Five of these guide a plastic-covered rod through the distance counter of a pipe camera, which makes 2,500 a year.

- The rod is 7 mm thick and passes at up to 0.5 m/s, often wet and gritty.
- Each turns on a stainless axle, 7.94 mm across, that doesn't rotate. Three lie under the rod, with their axles' middles 12.5 mm from the rod's.
- Two more face them from above, with their axles 13.3 mm from the rod's middle. Facing rollers may not touch.
- The axle spans two sheet walls, 32 mm apart inside. The roller must stay centred between them without jamming.
- Side load from the rod: up to 50 N.
- It gets no oil in service.

At 50 N the load on the bore is only 50 / (8 x 31.6) = 0.2 MPa, and the surface speed there is about 0.2 m/s. A plain bore does for that, and grit would soon spoil small ball bearings. Free-cutting brass runs on stainless steel without oil, doesn't rust and turns quickly on a bar lathe.

The groove's root is 18 mm across, which puts the rod 12.5 mm from the axle. Its 4 mm radius is a little wider than the rod's 3.5 mm, so the rod lies in it without wedging.

The rim is 24 mm across and ends 0.5 mm short of the rod's middle. Two facing rollers thus keep 1.8 mm between their rims.

The rim is only 12 mm wide. Slim hubs of 12 mm diameter extend it to 31.6 mm, so it centres itself between the walls with 0.4 mm of play and needs no spacers.

CAD program (FreeCAD, mm):

```python
"""Roller."""

import math
import FreeCAD as App
import Part
from FreeCAD import Vector

PLATE = 2
COUNTER_HALF = 18
ROLLER_D, ROLLER_ROOT, ROLLER_W, ROLLER_HUB, ROLLER_BORE, ROLLER_GROOVE = 24, 18, 12, 12, 8, 4
ROLLER_L = 2 * (COUNTER_HALF - PLATE) - 0.4


def broken(profile):
    """An outline of (r, z) or (r, z, chamfer) corners, with its chamfers drawn."""
    out = []
    for before, corner, after in zip(profile[-1:] + profile[:-1], profile, profile[1:] + profile[:1]):
        if len(corner) == 2:
            out.append(corner)
            continue
        for other in (before, after):
            share = corner[2] / math.dist(corner[:2], other[:2])
            out.append(tuple(corner[i] + (other[i] - corner[i]) * share for i in (0, 1)))
    return out


def turned(profile):
    points = [Vector(r, 0, z) for r, z in broken(profile)]
    face = Part.Face(Part.makePolygon(points + points[:1]))
    return face.revolve(Vector(0, 0, 0), Vector(0, 0, 1), 360)


ROLLER_PROFILE = [(ROLLER_BORE / 2, -ROLLER_L / 2), (ROLLER_HUB / 2, -ROLLER_L / 2, 0.4), (ROLLER_HUB / 2, -ROLLER_W / 2), (ROLLER_D / 2, -ROLLER_W / 2, 0.4),
                  (ROLLER_D / 2, ROLLER_W / 2, 0.4), (ROLLER_HUB / 2, ROLLER_W / 2), (ROLLER_HUB / 2, ROLLER_L / 2, 0.4), (ROLLER_BORE / 2, ROLLER_L / 2)]

roller = turned(ROLLER_PROFILE)
roller = roller.cut(Part.makeTorus(ROLLER_ROOT / 2 + ROLLER_GROOVE, ROLLER_GROOVE))

result = roller.removeSplitter()
Part.show(result)
```
